Two of these tie the side walls of a frame cassette together near the floor, so we need 2,000 a year. The front one also meets a machine's locating block, on its centre line.

Take the bar's own centre as datum. The walls' inner faces are 183 mm away on each side, and each has a level groove 8.2 mm high and 2 mm deep, centred on the bar. Two M4 screws come through each wall, 6.5 mm either side of the centre line, and reach 10.5 mm past the groove's root. The machine's platform is 18.5 mm below the centre and the lowest frame 13.5 mm above it.

At a 3 g jolt the frames wedge the walls apart with 167 N; let one bar take it all. It is rinsed in water. Mass matters, since people carry the cassette.

The bar's length sets the distance between the walls, so the two must be equal: 370 mm, which fills both grooves to their roots. Sawn 6063-T6 flat, 25 × 8 mm, needs only facing, slotting and tapping.

The 8 mm thickness fits the 8.2 mm groove, which sets the bar's height and keeps it level. Ordinary extruded flat can run to about 8.25 mm and wouldn't go in, so order it at 8 ± 0.1 mm. The 25 mm width leaves 4 mm of metal outside each M4 thread. The threads are 12 mm deep, so the screws can't bottom.

Strength isn't the limit. Two slots, 140 × 8 mm each, take out about 48 g and leave 17 × 8 = 136 mm², so 167 N gives 1.2 MPa. They stop 25 mm from the ends, well clear of the tapped holes.

The model, in FreeCAD:

```python
"""Bottom bar."""

import FreeCAD as App
import Part
from FreeCAD import Vector

WIDTH = 390
PLATE_T = 12
SPAN = WIDTH - 2 * PLATE_T
BAR_GROOVE_DEPTH = 2
M4_TAPPED = (4, 3.3, 12, 15)
BAR_W = 25
BAR_T = 8
BAR_L = SPAN + 2 * BAR_GROOVE_DEPTH
BAR_SCREW_PITCH = 13
BAR_SLOT_W, BAR_SLOT_FROM, BAR_SLOT_TO = 8, 20, 160


def tapped_hole(thread, core, thread_depth, core_depth):
    """A blind tapped hole, from z = 0 down."""
    down = Vector(0, 0, -1)
    hole = Part.makeCylinder(thread / 2, thread_depth, Vector(0, 0, 0), down)
    hole = hole.fuse(Part.makeCylinder(core / 2, core_depth, Vector(0, 0, 0), down))
    return hole.removeSplitter()


def slot(y_from, y_to):
    """A round-ended slot along y, through the bar's thickness."""
    r = BAR_SLOT_W / 2
    z = -BAR_T / 2
    low, high = y_from + r, y_to - r
    outline = Part.Wire([
        Part.LineSegment(Vector(r, low, z), Vector(r, high, z)).toShape(),
        Part.Arc(Vector(r, high, z), Vector(0, y_to, z), Vector(-r, high, z)).toShape(),
        Part.LineSegment(Vector(-r, high, z), Vector(-r, low, z)).toShape(),
        Part.Arc(Vector(-r, low, z), Vector(0, y_from, z), Vector(r, low, z)).toShape(),
    ])
    return Part.Face(outline).extrude(Vector(0, 0, BAR_T))


bar = Part.makeBox(BAR_W, BAR_L, BAR_T, Vector(-BAR_W / 2, -BAR_L / 2, -BAR_T / 2))
cutters = [slot(BAR_SLOT_FROM, BAR_SLOT_TO), slot(-BAR_SLOT_TO, -BAR_SLOT_FROM)]
for x in (-1, 1):
    for s in (-1, 1):
        hole = tapped_hole(*M4_TAPPED)
        hole.Placement = App.Placement(
            Vector(x * BAR_SCREW_PITCH / 2, s * BAR_L / 2, 0),
            App.Rotation(Vector(0, 0, 1), Vector(0, s, 0)),
        )
        cutters.append(hole)

result = bar.cut(cutters)
Part.show(result)
```
